- Outboard side plate of a track frame on a demolition machine; 300 a year.
- Datum: middle of the frame at ground level; x toward the sprocket, z up.
- Four roller axles end against it at x = ±60 and ±180, z = 98, each held by an M12 screw. Worst case 10 kN at one axle end.
- A roof plate is welded to it from x = -268 to 255, z = 269 to 277, and a bulkhead at x = 40 to 60.
- Guide bars for the idler's slide are welded on from x = -470 to -250, z = 141 to 225.
- Idler axis at x = -414, z = 183. The track runs round it at 135 mm radius, and the idler can recoil 35 mm toward +x.
- Sprocket axis at x = 414, z = 183, radius 158 mm. The sprocket must come off outward with this plate in place.
- M12 cap screws, heads 18 mm, sit on the inboard plate behind it at x = ±237.5, z = 140, 222 and 252, and are tightened from outside.
- Mud and stones.

Most of this outline comes from what moves round it. I cut it from 10 mm S355 by laser, which gives outline and holes in one go and welds well.

The nose runs out to x = -490 to back the guide bars over their whole length. Its corners are sloped off, so that it stays inside the track's 135 mm radius even when the idler has recoiled by 35 mm. The top edge at z = 285 stands 8 mm above the roof plate, which leaves a ledge for the weld.

At the other end the plate stops at x = 265, and an arc of 163 mm radius round the sprocket's axis bites into it. The sprocket then passes with 5 mm to spare.

The axle screws get 13.5 mm holes. The six frame screws get 21 mm holes, so that head and key go through. Only about 7 mm of steel stays between the arc and the nearest of these, but they carry nothing.

The model, in CadQuery:

```python
"""Outer rail, drawn flat: x is as in the brief, y is the height above ground (the brief's z), and z runs through the plate's thickness."""

import cadquery as cq

TRACK_PITCH = 72
TRACK_LINKS = 36
SPROCKET_TEETH = 13
WHEEL_X = (TRACK_LINKS - SPROCKET_TEETH) * TRACK_PITCH / 4
TRACK_INSIDE, TRACK_BACK, AXLE_Z = 135, 163, 183  # radii of running face, carcass and tread
FRAME_END = 250
FRAME_WALL = 25
RAIL_T = 10
RAIL_TOP = 285
RAIL_BOLT_X, RAIL_BOLTS_Z = FRAME_END - FRAME_WALL / 2, (140, 222, 252)
ROLLERS_X = (-180, -60, 60, 180)
ROLLER_D = 100
ROLLER_Z = AXLE_Z - TRACK_INSIDE + ROLLER_D / 2
SIDES = (1, -1)


def outline(*corners):
    """A plate whose corners (x, y, radius) are rounded."""
    plate = cq.Workplane("XY").polyline([(x, y) for x, y, _ in corners]).close().extrude(RAIL_T)
    for x, y, radius in corners:
        plate = plate.edges(cq.selectors.NearestToPointSelector((x, y, RAIL_T / 2))).fillet(radius)
    return plate


RAIL_NOSE = [(-450, RAIL_TOP, 20), (-490, 235, 20), (-490, 135, 20), (-280, 76, 40)]

rail = (
    outline(*RAIL_NOSE, (265, 76, 30), (265, RAIL_TOP, 10))
    .faces(">Z")
    .workplane(origin=(0, 0, RAIL_T))
    .pushPoints([(x, ROLLER_Z) for x in ROLLERS_X])
    .hole(13.5)
    .pushPoints([(s * RAIL_BOLT_X, z) for s in SIDES for z in RAIL_BOLTS_Z])
    .hole(21)  # the frame screws and their key pass through
    .pushPoints([(WHEEL_X, AXLE_Z)])
    .hole(2 * TRACK_BACK)  # the sprocket comes off past it
)

result = rail
```
